- Closes the service opening of a robot arm's shoulder housing and continues its curved skin.
- Datum: the opening's flat face; x from its round end toward its tip, y across, z outward.
- Opening: a teardrop 165 mm long and about 118 wide. The cap's edge must run flush with the painted casting all round.
- M3 threads in the casting at (38, 46), (38, -46) and (137, 0). Each starts in a 6 mm counterbore, 1.8 mm deep.
- Behind the opening, a round circuit board of 62 mm stands centred at x = 63 and reaches z = 28. Cables pass over it up to z = 36.
- Taken off for every repair; must find its place again by itself.
- Loads: a knock or a hand's push. Indoors, wiped clean.
- 60 a year.

The cap has a free-form skin that must meet a casting flush, and only 60 are needed a year. Printing PA12 in powder gives the shape without a mould. The part is then smoothed and painted.

Its outer surface is the housing's own skin, carried on past the opening, so the two edges agree by construction. It bulges to almost 50 mm above the face. With a wall of 2.5 mm that leaves clear room over the cables at z = 36.

Three pillars run from the face up to the skin, each with a web out to the wall. Their feet end in pilots of 5.6 mm diameter and 1.5 mm length, which drop into the casting's counterbores. The pilots place the cap, so the screws have only to hold it.

The M3 heads sit 4 mm above the face, at the bottom of 6.2 mm wells. That keeps the screws short, clamps solid nylon instead of the thin skin, and hides the heads from hands and cloths.

The part in CadQuery (millimetres):

```python
"""Shoulder cap, drawn in the housing's coordinates, not from the opening's face.
The brief's origin lies here at (58, 0, -60). Its x runs along +z and its z along +x, both tilted by 7 degrees: see cap_plane."""

import math
import cadquery as cq

M3_FREE = 3.4
CAP_WALL = 2.5
LUG = 9
CAP_SEAT = 4
CAP_PILOT = 1.5
SHOULDER_ROWS = ((-61, 162, 61, 162, 61, 2), (-61, 142, 63, 142, 61, 2), (-60, 120, 70, 120, 60, 2), (-52, 100, 81, 97, 59, 2.05), (-34, 85, 95, 70, 57, 2.1), (-11, 76, 107, 40, 57, 2.1),
                 (2, 69, 115, 8, 58, 2.15), (7, 65, 113, -22, 59, 2.3), (7, 62, 97, -48, 60, 2.4), (4, 61, 66, -59, 60, 2.15), (1, 60, 32, -60, 60, 2), (-4, 60, -4, -60, 60, 2))
round_end, tip = (58, -60), (78, 104)
screws = [(38, 46), (38, -46), (137, 0)]


def section(ax, az, bx, bz, half, n):
    """Half the outline from point a to point b of the XZ plane, bulging by half toward +y. n: 2 an ellipse, 3 full."""
    a, b = cq.Vector(ax, 0, az), cq.Vector(bx, 0, bz)
    mid = (a + b) * 0.5
    fine = [a]
    for k in range(1, 100):
        t = k * math.pi / 100
        across = math.copysign(abs(math.cos(t)) ** (2 / n), math.cos(t))
        fine.append(mid + (a - mid) * across + cq.Vector(0, half * math.sin(t) ** (2 / n), 0))
    fine.append(b)
    run = [0]
    for p, q in zip(fine, fine[1:]):
        run.append(run[-1] + (q - p).Length)
    points = [a]
    for k in range(1, 10):
        s = run[-1] * k / 10
        i = sum(r <= s for r in run) - 1
        points.append(fine[i] + (fine[i + 1] - fine[i]) * ((s - run[i]) / (run[i + 1] - run[i])))
    points.append(b)
    tangents = [cq.Vector(0, way * run[-1] / 10, 0) for way in (1, -1)]
    return cq.Edge.makeSpline(points, tangents=tangents, parameters=list(range(11)), scale=False)


def faired(rows):
    """Close rows at even steps, on smooth curves that follow the given rows and never overshoot them."""
    steps = [(math.dist(p[:2], q[:2]) + math.dist(p[2:4], q[2:4])) / 2 for p, q in zip(rows, rows[1:])]
    rates = [[(v - u) / h for u, v in zip(p, q)] for p, q, h in zip(rows, rows[1:], steps)]
    slopes = [rates[0], *([2 * p * q / (p + q) if p * q > 0 else 0 for p, q in zip(r, s)] for r, s in zip(rates, rates[1:])), rates[-1]]
    laid, count = [], 5 * len(rows)
    for i in range(count):
        s, k = i * sum(steps) / (count - 1), 0
        while k < len(steps) - 1 and s > steps[k]:
            s, k = s - steps[k], k + 1
        t, h = s / steps[k], steps[k]
        laid.append([(1 + 2 * t) * (1 - t) ** 2 * u + t * (1 - t) ** 2 * h * p + t * t * (3 - 2 * t) * v + t * t * (t - 1) * h * q for u, v, p, q in zip(rows[k], rows[k + 1], slopes[k], slopes[k + 1])])
    for _ in range(4):
        laid = [laid[0], *([(u + 2 * v + w) / 4 for u, v, w in zip(*laid[k - 1:k + 2])] for k in range(1, count - 1)), laid[-1]]
    return laid


def inset(laid, k, wall):
    """The faired row k, moved in by a wall."""
    before, row, after = laid[max(k - 1, 0)], laid[k], laid[min(k + 1, len(laid) - 1)]
    a, b = (
        cq.Vector(row[i], row[i + 1]) + cq.Vector(after[i + 1] - before[i + 1], before[i] - after[i]).normalized() * (way * wall)
        for i, way in ((0, -1), (2, 1))
    )
    return a.x, a.y, b.x, b.y, row[4] - wall, row[5]


def body(rows, wall=0.0):
    """The smooth solid lofted through rows. With wall: the room inside it."""
    laid = faired(rows)
    outlines = [section(*inset(laid, k, wall)) for k in range(len(laid))]
    side = cq.Face.makeSplineApprox(
        [[edge.positionAt(k / 24) for k in range(25)] for edge in outlines], tol=0.08, minDeg=3, maxDeg=3
    )
    ends = sorted(side.Edges(), key=lambda e: e.Center().y)[-2:]
    lids = [cq.Face.makeFromWires(cq.Wire.assembleEdges([edge, edge.mirror("XZ")])) for edge in ends]
    solid = cq.Solid.makeSolid(cq.Shell.makeShell([side, side.mirror("XZ"), *lids]))
    return cq.Workplane(obj=solid)


# Its x runs from the round end to the tip, and its z points out through the cap.
dx, dz = tip[0] - round_end[0], tip[1] - round_end[1]
cap_plane = cq.Plane(origin=(round_end[0], 0, round_end[1]), xDir=(dx, 0, dz), normal=(dz, 0, -dx))


def cap_side(lift=0):
    """A block that holds the cap and nothing else of the skin."""
    length = math.dist(round_end, tip)
    return (
        cq.Workplane(cap_plane)
        .workplane(offset=lift)
        .center(length / 2, 0)
        .rect(length + 60, 160)
        .extrude(80)
    )


# A boss at each cap screw, with a web out to the wall.
lugs = (
    cq.Workplane(cap_plane)
    .workplane(offset=-3)
    .pushPoints([(38, 46 + 10), (38, -46 - 10)])
    .slot2D(2 * 10 + LUG, LUG, 90)
    .pushPoints([(137 + 18, 0)])
    .slot2D(2 * 18 + LUG, LUG)
    .extrude(63)
)

room = body(SHOULDER_ROWS, CAP_WALL).intersect(cap_side(-2)).cut(lugs)
pilots = cq.Workplane(cap_plane).pushPoints(screws).circle(2.8).extrude(-CAP_PILOT)
holes = cq.Workplane(cap_plane).workplane(offset=-CAP_PILOT - 0.5).pushPoints(screws).circle(M3_FREE / 2).extrude(60)
sinks = cq.Workplane(cap_plane).workplane(offset=CAP_SEAT).pushPoints(screws).circle(6.2 / 2).extrude(60)

shell = (
    body(SHOULDER_ROWS)
    .intersect(cap_side())
    .cut(room)
    .union(pilots)
    .cut(holes)
    .cut(sinks)
)

result = shell
```
